- Connects a music box's winding shaft to the wooden disc that is its winding knob and carries two ducks.
- Datum: the shaft's shoulder, z up.
- Shaft: steel, 4 mm plain from the housing's top (z = -5) to z = 0, then male M3 x 0.5 up to z = 5.
- Disc: underside at z = 5, with a blind socket 12 mm across and 3 mm deep from below.
- The stem passes through a 9 mm hole in the block's roof, from z = -4 to z = 2. It may sit 0.5 mm off centre and must not rub.
- Winding is clockwise from above, up to 0.45 N m. Play turns it back slowly.
- A knock of 10 N arrives 56 mm above the datum, sideways. A press of 50 N comes straight down.
- The disc must run true, and must come off by hand for service.
- 20,000 a year, used indoors.

The sideways knock decides this piece. On the M3 thread alone it gives 561 N mm on a 2.39 mm root, about 420 MPa. So the lower end is a sleeve, bored 4.03 mm and 4.5 mm deep, over the plain shaft. The full 4 mm section then takes 611 N mm at the housing, or 97 MPa. The sleeve stops 0.5 mm above the housing.

Above it the bore is tapped M3, right-handed, so winding tightens it against the shoulder and a backward twist frees it.

Brass turns and taps cleanly. Hub, bore and thread are cut in one chucking to run true, then the hexagon is milled: 6 mm across flats, 6.93 mm over corners, 1.04 mm clear in the hole.

The hub is 3 mm thick and turned to 11.6 mm, which leaves room for knurl crests and glue in the 12 mm socket. Chamfers of 0.4 mm ease both entries.

The model, in FreeCAD:

```python
"""Stem, z up. Its z = 0 is the sleeve's lower end, 4.5 mm below the shaft's shoulder."""

import math

import FreeCAD as App
import Part
from FreeCAD import Vector

MOVEMENT_H = 22
SHAFT_D, SHAFT_L = 4, 10
THREAD_D = 3
THREAD_L = 5
SHOULDER_H = MOVEMENT_H + SHAFT_L - THREAD_L
BLOCK_H = 35
REBATE_DEPTH = 6
DISC_GAP = 3
STEM_AF = 6
GLUE_PLAY, LEAD_IN = 0.1, 0.4  # on the glued hub's diameter, and the chamfer where one piece enters another
SOCKET_D, HUB_T, KNURL_RISE = 12, 3, 0.3  # the stem's knurled hub is glued flush into the disc
HUB_D = SOCKET_D - GLUE_PLAY - KNURL_RISE  # as turned, before the knurl throws its crests up
SLEEVE_D, SLEEVE_L = SHAFT_D + 0.03, 4.5  # fits over the plain shaft, which takes side loads off the thread
STEM_Z, DISC_Z = REBATE_DEPTH + SHOULDER_H - SLEEVE_L, BLOCK_H + DISC_GAP
STEM_L = DISC_Z - STEM_Z

corner_r = STEM_AF / 2 / math.cos(math.pi / 6)
corners = [
    Vector(corner_r * math.cos(i * math.pi / 3), corner_r * math.sin(i * math.pi / 3), 0)
    for i in range(6)
]
stem = Part.Face(Part.makePolygon(corners + corners[:1])).extrude(Vector(0, 0, STEM_L))

hub = Part.makeCylinder(HUB_D / 2, HUB_T - LEAD_IN, Vector(0, 0, STEM_L))
hub_chamfer = Part.makeCone(
    HUB_D / 2, HUB_D / 2 - LEAD_IN, LEAD_IN, Vector(0, 0, STEM_L + HUB_T - LEAD_IN)
)
stem = stem.multiFuse([hub, hub_chamfer])

# M3, as in a key: winding tightens it on the shaft's shoulder, a backward twist unscrews it
stem = stem.cut(Part.makeCylinder(THREAD_D / 2, STEM_L + HUB_T + 2, Vector(0, 0, -1)))

stem = stem.cut(Part.makeCylinder(SLEEVE_D / 2, SLEEVE_L))
stem = stem.cut(Part.makeCone(SLEEVE_D / 2 + LEAD_IN, SLEEVE_D / 2, LEAD_IN))

result = stem.removeSplitter()
Part.show(result)
```
